At each end of a robot's forearm rod a socket joins the carbon tube, 16 mm outside and 13 mm inside, to a 16 mm ball; 3,600 are needed a year. Taking the ball's centre as datum, the tube ends 72 mm away along the rod. A pressed-in plastic liner, 19 mm across and 8 mm long with a 9 mm hole in its back, holds the ball; it begins 1 mm short of the centre on the side the ball comes from, has a catching barb 2.5 to 4 mm past the centre, and must be replaceable. A spring unit pulls with 185 N toward the ball's side through a 6 mm bush, 52 mm from the centre and square to both rod and ball stud. The rod carries 1,190 N, or 1,800 N in a crash, and every gram is swung at speed.

Low mass and a precise liner bore point to 7075, turned from bar with the cup then milled open and bored.

The head is a 26 mm sphere round a 19 H6 bore, which leaves 3.5 mm of wall at the ball's centre. It is cut flat 1 mm short of the centre, level with the liner's mouth, so that the ball can enter from the side. A groove catches the liner's barb, and an 11 mm hole through the back lets a drift push a worn liner out.

The shank is 17 mm thick. At the bush hole the spring bends it with 185 N × 52 mm = 9.6 N·m, about 22 MPa; the same moment makes 55 MPa at the root of the bored spigot.

A 12.8 mm spigot, 28 mm long, is bonded into the tube. Its 1,126 mm² see 1.6 MPa in a crash. An 8 mm bore lightens it.

CAD program (CadQuery, mm):

```python
"""Ball socket. The ball lies at the origin and comes from -y."""

import math
import cadquery as cq

LEAD_IN = 0.5
BOND = 0.2  # room for epoxy, on the diameter
CUP_D, SOCKET_D, SOCKET_L, SOCKET_FLAT = 26, 17, 72, 22
SPIGOT_L, SOCKET_BORE = 28, 8
LINER_D = 19
LINER_T = 7
LINER_LIP = 1
BARB = 0.3
BARB_AT = 2.5
BARB_L = 1.5
DRIFT_HOLE = 11
ROD_BORE = 13
TIE_AT = 52  # spring unit, from the balls
PIVOT_BUSH_D = 6
NECK_R = 2.5


def bore(y, d, depth):
    """A round cutter along +y, from y."""
    return cq.Workplane("XZ", origin=(0, y, 0)).circle(d / 2).extrude(-depth)


def socket_body():
    """A ball at the origin, blended into its neck, with a spigot below."""
    spigot, end = (ROD_BORE - BOND) / 2, -SOCKET_L - SPIGOT_L
    ball_r, neck_r = CUP_D / 2, SOCKET_D / 2
    # centre of the blend between ball and neck
    blend_x = neck_r + NECK_R
    blend_z = -math.sqrt((ball_r + NECK_R) ** 2 - blend_x**2)
    k = ball_r / (ball_r + NECK_R)
    return (
        cq.Workplane("XZ")
        .moveTo(0, ball_r)
        .threePointArc((ball_r, 0), (k * blend_x, k * blend_z))
        .tangentArcPoint((neck_r, blend_z), relative=False)
        .lineTo(neck_r, -SOCKET_L)
        .lineTo(spigot, -SOCKET_L)
        .lineTo(spigot, end + LEAD_IN)
        .lineTo(spigot - LEAD_IN, end)
        .lineTo(0, end)
        .close()
        .revolve(360, (0, 0, 0), (0, 1, 0))
    )


BARB_GROOVE = (LINER_D + 2 * BARB + 0.2, BARB_L + 0.1)

flat = cq.Workplane("XY", origin=(0, -LINER_LIP - CUP_D / 2, -SOCKET_FLAT)).box(
    2 * CUP_D, CUP_D, 2 * CUP_D, centered=(True, True, False)
)
tie_hole = (
    cq.Workplane("YZ", origin=(0, 0, -TIE_AT))
    .circle(PIVOT_BUSH_D / 2)
    .extrude(SOCKET_D, both=True)
)
# blind hole that ends in the drill's point
rod_hole = (
    cq.Workplane("XZ", origin=(0, 0, -SOCKET_L - SPIGOT_L))
    .polyline(
        [
            (0, 0),
            (SOCKET_BORE / 2, 0),
            (SOCKET_BORE / 2, SPIGOT_L),
            (0, SPIGOT_L + 0.3 * SOCKET_BORE),
        ]
    )
    .close()
    .revolve(360, (0, 0, 0), (0, 1, 0))
)

socket = (
    socket_body()
    .cut(flat)
    .cut(bore(-LINER_LIP, LINER_D, LINER_LIP + LINER_T))
    .cut(bore(BARB_AT - 0.1, *BARB_GROOVE))
    .cut(bore(0, DRIFT_HOLE, CUP_D))  # a worn liner is driven out through it
    .cut(tie_hole)
    .cut(rod_hole)
)

result = socket
```
